We need the seat that joins a swivel caster to the welded steel frame of a factory vehicle. Take the swivel axis as datum, x outward. Above the seat, a 40 mm wide cross member runs along x, centred on y = 0. It meets a 40 mm wide side rail that covers x = 83 to 123. Their undersides are flush.

The caster's top plate is 135 mm along x by 110 mm, with four M10 bolts at 105 by 80 mm. The bolts go in from below, and nobody can reach their upper ends once the frame is closed. Up to 15 mm of height is free between caster and frame. The wheel can press with 2.4 kN, 42 mm off the axis in any direction. The hall is dry with some coolant. 240 a year.

The bolts can only be turned from below, so the seat itself has to hold the threads. I use 10 mm S235 plate, which gives M10 one diameter of thread. It is laser-cut, tapped, welded under the frame and coated with it.

The plate is 184 by 124 mm. Its centre is 18 mm outward of the swivel axis, so it reaches x = 110 and laps the side rail by 27 mm. The weld then ties it to both members. Across the cross member it extends 7 mm past the caster's plate on each side.

The worst case is the wheel trailing sideways. The 2.4 kN then acts 22 mm outside the cross member's edge, giving 53 N m. Over 184 mm of 10 mm plate that is 17 MPa, so the thread sets the thickness and strength doesn't. The corners have an 8 mm radius.

The part in CadQuery (millimetres):

```python
"""Caster pad."""

import cadquery as cq

PLATE = 10


def grid(us, vs):
    return [(u, v) for u in us for v in vs]


def corners(u, v, centre=(0, 0)):
    """Four points, u by v apart."""
    return grid((centre[0] - u / 2, centre[0] + u / 2), (centre[1] - v / 2, centre[1] + v / 2))


CASTER_BOLTS = corners(105, 80)


pad = (
    cq.Workplane("XY")
    .center(18, 0)
    .rect(184, 124)
    .extrude(PLATE)
    .edges("|Z")
    .fillet(8)
)

# caster plate, holes 105 x 80
pad = pad.cut(cq.Workplane("XY").pushPoints(CASTER_BOLTS).circle(10 / 2).extrude(PLATE))

result = pad
```
